All supplies of a palletizing robot enter through one panel at the back of its cast base. The opening is 270 x 96 mm, in a flat face about 330 x 130 mm. From the opening's middle, M6 threads lie at x = ±150 and y = -42, 0 and 42 mm, and a rubber gasket goes between. The panel holds a heavy-duty power housing (cut-out 112 x 35 mm, four M4 screws at 130 x 32 mm) and two signal sockets with M16 threads, which come moulded on their cables and enter from behind. It also holds an air union with an M16x1.5 thread and an M6 earth screw, which must bond the panel. People push and pull plugs here in a dusty hall. We build 100 robots a year.

One flat plate can hold everything, so it is laser-cut from 6 mm mild steel, 324 x 122 mm. At that thickness the air union gets four turns of thread in the plate itself. The housing's M4 screws and the earth screw have their threads in the plate too, so no loose nuts sit behind them.

The signal sockets can't be screwed in, because their cables are already attached. They pass through plain 16.4 mm holes and take a nut in front.

The power housing sits near the middle, with a socket on each side, the air union at one end and the earth screw at the other. The plate is zinc plated, since paint would insulate the earth screw. Outline and power cut-out have their edges broken by 0.5 mm, because hands and cables touch them.

The six M6 screws alone wouldn't seal the long sides, where 300 mm lie between them. To squeeze 2 mm of solid rubber by 0.3 mm takes about 0.6 N/mm², or 16 N per mm of length on the two 13 mm strips, and that would bow the plate by 0.7 mm even with its ends held rigid. So the plate has four more holes of 5.5 mm, for M5x16 screws, at x = ±50 and y = ±54.5 mm, in the middle of those strips; with 100 mm between screws the bow is about 0.01 mm. The base's designer is asked for four M5 threads there, 12 mm deep, and the gasket's designer for the same four holes.

The part in OpenSCAD (millimetres):

```openscad
// Connector plate.

$fn = 96;
eps = 0.01;

EDGE_BREAK = 0.5;  // chamfers on plates

CLEARANCE_M5 = 5.5;
CLEARANCE_M6 = 6.6;

PANEL_SIZE = [324, 122];
PANEL_THICK = 6;
PANEL_CORNER = 8;
PANEL_SCREWS = [for (x = [-150, 150], y = [-42, 0, 42]) [x, y]];
LONG_SIDE_SCREWS = grid(100, 109);  // M5, they keep the plate from bowing off its gasket
POWER_AT = [0, -8];
POWER_CUT_OUT = [112, 35];
POWER_CORNER = 2;
POWER_HOLES = grid(130, 32, POWER_AT);  // heavy-duty bulkhead housing, size 24 B
SOCKETS_AT = [[-112, -14], [98, -26]];
AIR_AT = [105, 14];
EARTH_AT = [-118, 30];
SOCKET_THREAD = 16;

function grid(length, width, centre = [0, 0]) =
    [for (s = [[-1, -1], [1, -1], [1, 1], [-1, 1]])
        centre + [s[0] * length / 2, s[1] * width / 2]];

// A rounded rectangle whose corner radius runs from r1 at the foot to r2 at the top;
// size and corner set the centres of the corners.
module slab(size, corner, h, r1, r2) {
    hull()
        for (p = grid(size[0] - 2 * corner, size[1] - 2 * corner))
            translate(p) cylinder(h = h, r1 = r1, r2 = r2);
}

// The outline of the plate, broken on both sides.
module plate_blank(thickness, size, corner, edge) {
    hull() {
        slab(size, corner, thickness, corner - edge, corner - edge);
        translate([0, 0, edge])
            slab(size, corner, thickness - 2 * edge, corner, corner);
    }
}

// The room of a window, its edges broken on both sides.
module window(thickness, size, corner, edge) {
    translate([0, 0, -eps])
        slab(size, corner, thickness + 2 * eps, corner, corner);
    for (top = [0, 1])
        translate([0, 0, top * thickness]) mirror([0, 0, top])
            translate([0, 0, -eps])
                slab(size, corner, edge + eps, corner + edge + eps, corner);
}

module holes(spots, d) {
    for (p = spots)
        translate([p[0], p[1], -eps]) cylinder(h = PANEL_THICK + 2 * eps, d = d);
}

difference() {
    plate_blank(PANEL_THICK, PANEL_SIZE, PANEL_CORNER, EDGE_BREAK);

    translate(POWER_AT)
        window(PANEL_THICK, POWER_CUT_OUT, POWER_CORNER, EDGE_BREAK);

    holes(PANEL_SCREWS, CLEARANCE_M6);
    holes(LONG_SIDE_SCREWS, CLEARANCE_M5);
    holes(SOCKETS_AT, SOCKET_THREAD + 0.4);

    holes(POWER_HOLES, 4);  // power socket, M4
    holes([AIR_AT], 16);    // air union, M16 x 1.5
    holes([EARTH_AT], 6);   // earth, M6
}
```
